The shoulder of a small robot arm turns between two motor shafts, and this removable side carries one of the motors so that the fork can close round the arm. Measured from the turret's underside on its vertical axis, the turret's wall ends lie at x −9.6, 42 mm deep and 30.5 high, with 3 mm pegs 2.4 long at y ±13, z 4.25, an M3 bolt at z 29.5 and a 2.9 mm screw at z 3.5. The bolt is only snugged, to 0.05 N m: drawn harder, it closes the fork on the arm's hub. The motor's face is at x −14, its 9 mm boss and 5 mm shaft, 10 mm long, at z 66.5 and its 4.2 mm ear holes, for M3 screws and nuts, at y ±17.5, z 58.5; its five wires must get inside the fork. The arm's hub face runs at x −9.2, with a stop groove 5.9 to 9.3 mm from the axis and 1.8 deep that needs a 40° wide stop below the axis. The motor gives 0.08 N m and reaches 60 °C. The yearly need is 100.

The neighbours leave 4.4 mm between motor and fork, and the cheek fills it as a flat plate with a round top. The motor's reaction is small: 0.08/0.035 = 2.3 N at each ear.

PETG stands the heat. Printing on the outer face puts the layers along the plate, so bending does not pull them apart, and leaves the stop lug pointing up.

The arm passes 0.4 mm from the inner face, so the ear screws are countersunk 0.2 mm below it. The lug stands 1.6 mm out and enters the groove by 1.2 mm, clear of its floor.

A 13 × 6 mm window at z 42.2 lets the wires in below the hub. One peg hole is round and one is slotted. The bolt's head sits in a 2.6 mm deep counterbore on the bed side, whose ceiling starts as stepped bridges.

CAD program (build123d, mm):

```python
"""Turret cheek."""

from build123d import *

PLAY = 0.15  # a side, where prints push together
EDGE = 0.4  # chamfer on bed edges, seams and lead-ins
M3, M3_CLEAR, M3_BORE = 3, 3.3, 6.2  # thread, clearance hole, counterbore
LAYER = 0.2  # thicknesses that mate are whole layers
SUNK_HEAD, SUNK_HEAD_H, UNDER_FLUSH = 5.5, 1.65, 0.2  # ISO 7046 M3, let in below the face
HEAD_SUNK = 2.6  # depth of the turret bolt's counterbore
PEG_D, PEG_H = 3, 2.4
STOP_IN, STOP_OUT, STOP_SPAN, STOP_DEEP = 6.2, 9, 40, 1.2  # stop lug: radii, degrees, reach into the arm's groove
CAN_OFFSET = 8
EAR_PITCH = 35
BOSS_D = 9
BOSS_HOLE = BOSS_D + 0.5
TURRET_W, TURRET_D, CHEEK_T = 28, 42, 4.4
FORK = TURRET_W / 2 - CHEEK_T
SHOULDER_H = 66.5
ARCH_H = 55
WALL_H = 30.5
TURRET_FLOOR = 8.5
WINDOW_W, WINDOW_H, WINDOW_Z = 13, 6, 42.2
TURRET_BOLT_Z, LOW_SCREW_Z = 29.5, 3.5
TURRET_PEG = (TURRET_D / 2 - 8, TURRET_FLOOR / 2)
NECK = 9.2
UP = (Align.CENTER, Align.CENTER, Align.MIN)
DOWN = (Align.CENTER, Align.CENTER, Align.MAX)


def at(origin, z, x=None):
    """A place whose z axis points along z."""
    return Location(Plane(origin=origin, z_dir=z, x_dir=x))


def sector(inner, outer, middle, span):
    """Part of a ring about the origin, span degrees long and centred on the angle middle."""
    with BuildSketch() as ring:
        with BuildLine():
            near, far = (CenterArc((0, 0), r, middle - span / 2, span) for r in (inner, outer))
            Line(near @ 0, far @ 0)
            Line(near @ 1, far @ 1)
        make_face()
    return ring.sketch


def stop_lug(angle):
    return sector(STOP_IN, STOP_OUT, angle, STOP_SPAN)


def peg_holes(reach):
    """A round hole and a slot for two pegs on the x axis, each this far from the middle."""
    with BuildPart() as holes:
        with BuildSketch():
            with Locations((reach, 0)):
                Circle(PEG_D / 2 + PLAY)
            with Locations((-reach, 0)):
                SlotCenterToCenter(4 * PLAY, PEG_D + 2 * PLAY)
        extrude(amount=PEG_H + LAYER)
    return holes.part


def sunk_hole(depth):
    """Clearance hole and countersink for an M3 screw to ISO 7046, from z = 0 down."""
    r = SUNK_HEAD / 2 + PLAY
    rim = UNDER_FLUSH + SUNK_HEAD_H - (r - M3 / 2)
    with BuildPart() as hole:
        Cylinder(M3_CLEAR / 2, depth, align=DOWN)
        Cylinder(r, rim, align=DOWN)
        with Locations((0, 0, -rim)):
            Cone(M3_CLEAR / 2, r, r - M3_CLEAR / 2, align=DOWN)
    return hole.part


def bridges(span):
    """Two stepped layers above z = 0, so that a ceiling with a screw hole in it prints as straight bridges along x, then y"""
    with BuildPart() as steps:
        Box(span, M3_CLEAR, LAYER, align=UP)
        Box(M3_CLEAR, M3_CLEAR, 2 * LAYER, align=UP)
    return steps.part


def counterbore(depth, through):
    """For a pan head on the side that lies on the bed, from z = 0 up."""
    with BuildPart() as bore:
        with Locations((0, 0, depth)):
            add(bridges(M3_BORE))
        Cylinder(M3_BORE / 2, through, align=UP, mode=Mode.INTERSECT)
        Cylinder(M3_BORE / 2, depth, align=UP)
        Cylinder(M3_CLEAR / 2, through, align=UP)
    return bore.part


def fork_cheek(side):
    """A cheek of the fork with the seat of a 28BYJ-48: boss hole, and ear holes 35 mm apart."""
    inner = Plane.YZ.offset(side * FORK)
    with BuildPart() as cheek:
        with BuildSketch(inner):
            Rectangle(TURRET_D, ARCH_H, align=(Align.CENTER, Align.MIN))
            with Locations((0, ARCH_H)):
                Circle(TURRET_D / 2)
        extrude(amount=side * CHEEK_T)
        chamfer(cheek.faces().sort_by(Axis.X)[-1 if side > 0 else 0].edges(), EDGE)
        with BuildSketch(inner):
            with Locations((0, SHOULDER_H)):
                Circle(BOSS_HOLE / 2)
            with Locations((0, WINDOW_Z)):
                Rectangle(WINDOW_W, WINDOW_H)
            with Locations((0, TURRET_BOLT_Z)):
                Circle(M3_CLEAR / 2)
        extrude(amount=side * CHEEK_T, mode=Mode.SUBTRACT)
        with Locations(*[at((side * FORK, y, SHOULDER_H - CAN_OFFSET), (-side, 0, 0)) for y in (EAR_PITCH / 2, -EAR_PITCH / 2)]):
            add(sunk_hole(CHEEK_T), mode=Mode.SUBTRACT)
        with BuildSketch(inner):  # the shoulder's stop
            with Locations((0, SHOULDER_H)):
                add(stop_lug(-90))
        extrude(amount=-side * (FORK - NECK + STOP_DEEP))
    return cheek.part


with BuildPart() as cheek:
    add(fork_cheek(-1))
    with Locations(at((-TURRET_W / 2, 0, TURRET_BOLT_Z), (1, 0, 0))):
        add(counterbore(HEAD_SUNK, CHEEK_T), mode=Mode.SUBTRACT)
    with Locations(at((-TURRET_W / 2, 0, LOW_SCREW_Z), (1, 0, 0))):
        Cylinder(M3_CLEAR / 2, CHEEK_T, align=UP, mode=Mode.SUBTRACT)
    with Locations(at((-FORK, 0, TURRET_PEG[1]), (-1, 0, 0), (0, 1, 0))):
        add(peg_holes(TURRET_PEG[0]), mode=Mode.SUBTRACT)
    with Locations(*[Location((-FORK, y, WALL_H / 2), (0, 0, 45)) for y in (TURRET_D / 2, -TURRET_D / 2)]):  # the seam
        Box(2 * EDGE, 2 * EDGE, WALL_H, mode=Mode.SUBTRACT)

result = cheek.part
```
